Upper body of a bottle trap, to which every other piece of the trap is fixed.

- Inlet from above on the axis, outlet level to the side: both 32 mm pipes, gripped by M40 × 1.5 union nuts. Their wedge rings need a cone 36 wide at the mouth and 32.5 wide 4 deep. The inlet pipe must slide through.
- A cup with an M50 × 1.5 male thread, 10 long, closes the bottom. Its rim seals on a 46.5 × 2 O-ring.
- A plastic dip tube snaps in from below: 92 long, with a bead 36.7 across and 2 high at its top, and 35.8 across below the bead, narrowing to 34.1 at its end. A 35 × 2 O-ring is available for it.
- At least 50 mm of water must stand between the outlet's floor and the dip tube's end, and no sewer gas may pass.
- Bright finish, low cost, 20,000 a year.

Three threaded mouths on one hollow body suit die casting, and at 20,000 a year zinc undercuts brass that has to be machined all over. One slide forms the outlet. Only the threads and the dip tube's seat are turned; then the head is polished and chromed.

I set the outlet's centre 22 below the dip tube's top. Its floor is 14.7 lower, so the water seal is 92 − 22 − 14.7 = 55 mm.

The dip tube's joint lies above that water, where gas could slip past. A groove 38.9 across holds the O-ring there and squeezes it by 21%; a second groove above takes the bead.

The body is 50 high and tapers from 59 to 49. It leaves about 560 mm² round the dip tube for rising water, and 3.3 of wall beside the cup's thread.

CAD program (FreeCAD, mm):

```python
"""Trap head."""

import FreeCAD as App
import Part
from FreeCAD import Vector

M50 = (50, 1.5)
M40 = (40, 1.5)
HEAD_H, HEAD_D, HEAD_TOP_D, OUTLET_Z, OUTLET_Y = 50, 59, 49, 26, 31
HEAD_BORE, CUP_SEAT, OUTLET_BORE, SPIGOT_L, CONE_D, CONE_L, CUP_RELIEF = 45, 9, 29, 9.5, 36, 4, 2.5
PIPE_BORE = 32.5
DIP_D = 36
DIP_TOP = 48
DIP_SEAT = 7
DIP_BEAD = 2
DIP_BARB = 0.35
DIP_GROOVE_D, DIP_GROOVE_W, DIP_GROOVE_Z = 38.9, 2.6, 42.4  # its O-ring keeps sewer gas from passing over the dip tube
SPIGOTS = [App.Placement(Vector(0, 0, HEAD_H), App.Rotation()),
           App.Placement(Vector(0, OUTLET_Y, OUTLET_Z), App.Rotation(Vector(1, 0, 0), -90))]  # the trap head's inlet and outlet


def revolved(*points, plane=App.Placement()):
    """Revolves the outline (r, z) about the plane's normal."""
    outline = Part.makePolygon([Vector(r, 0, z) for r, z in points + points[:1]])
    solid = Part.Face(outline).revolve(Vector(0, 0, 0), Vector(0, 0, 1), 360)
    solid.Placement = plane
    return solid


def post(d, z0, z1):
    return Part.makeCylinder(d / 2, z1 - z0, Vector(0, 0, z0))


def core_d(thread):
    return thread[0] - thread[1]


def relief(thread):
    """Width of the groove in which a thread ends."""
    return round(1.65 * thread[1], 1)


def male(thread, shoulder, tip):
    """Outline (r, z) of an outside thread, from its relief to its chamfered tip."""
    r, way = thread[0] / 2, 1 if tip > shoulder else -1
    root, end = r - 0.7 * thread[1], shoulder + way * relief(thread)
    return [(root, shoulder), (root, end), (r, end), (r, tip - way * (r - root)), (root, tip)]


def head_room():
    """As cast; the dip tube's seat is bored."""
    r, roof, seat = HEAD_BORE / 2, DIP_TOP - DIP_SEAT, DIP_D / 2 - 0.5
    return revolved((0, 0), (r + 0.2, 0), (r - 0.6, roof - 1), (r - 1.6, roof), (seat + 0.1, roof), (seat - 0.1, DIP_TOP - 0.3), (PIPE_BORE / 2 + 0.3, DIP_TOP - 0.3),
                    (PIPE_BORE / 2, HEAD_H + SPIGOT_L - CONE_L), (0, HEAD_H + SPIGOT_L - CONE_L))


CUP_LEAD_IN = [(M50[0] / 2 + 0.5, 0), (core_d(M50) / 2, 1.2)]
DIP_BORE = [(DIP_D / 2 + 0.3, DIP_TOP - DIP_SEAT), (DIP_D / 2, DIP_TOP - DIP_SEAT + 0.6), (DIP_D / 2, DIP_TOP)]

bore, boss = PIPE_BORE / 2, M40[0] / 2 + 1
head = revolved((0, 0), (HEAD_D / 2, 0), (HEAD_TOP_D / 2, HEAD_H), (0, HEAD_H))
head = head.makeFillet(1.5, [e for e in head.Edges if e.BoundBox.ZMin > HEAD_H - 0.01])
head = head.fuse(revolved((0, -OUTLET_Y), (boss + 0.6, -OUTLET_Y), (boss, 0), (0, 0), plane=SPIGOTS[1]))
for plane in SPIGOTS:  # slip joints
    head = head.fuse(revolved((0, 0), *male(M40, 0, SPIGOT_L), (0, SPIGOT_L), plane=plane))
    head = head.cut(revolved((0, SPIGOT_L), (CONE_D / 2, SPIGOT_L), (bore, SPIGOT_L - CONE_L), (0, SPIGOT_L - CONE_L), plane=plane))

result = (
    head
    .cut(revolved((0, SPIGOT_L), (bore + 0.1, SPIGOT_L), (bore - 0.1, -1), (OUTLET_BORE / 2 + 0.3, -1), (OUTLET_BORE / 2, -OUTLET_Y), (0, -OUTLET_Y), plane=SPIGOTS[1]))
    .cut(head_room())
    .cut(post(M50[0], 0, CUP_SEAT))
    .cut(post(M50[0] + 0.6, CUP_SEAT - CUP_RELIEF, CUP_SEAT))
    .cut(revolved((0, 0), *CUP_LEAD_IN, (0, CUP_LEAD_IN[1][1])))
    .cut(revolved((0, DIP_TOP - DIP_SEAT), *DIP_BORE, (0, DIP_TOP)))
    .cut(post(DIP_D + 2 * DIP_BARB + 0.2, DIP_TOP - DIP_BEAD, DIP_TOP))
    .cut(post(DIP_GROOVE_D, DIP_GROOVE_Z, DIP_GROOVE_Z + DIP_GROOVE_W))
    .removeSplitter()
)
Part.show(result)
```
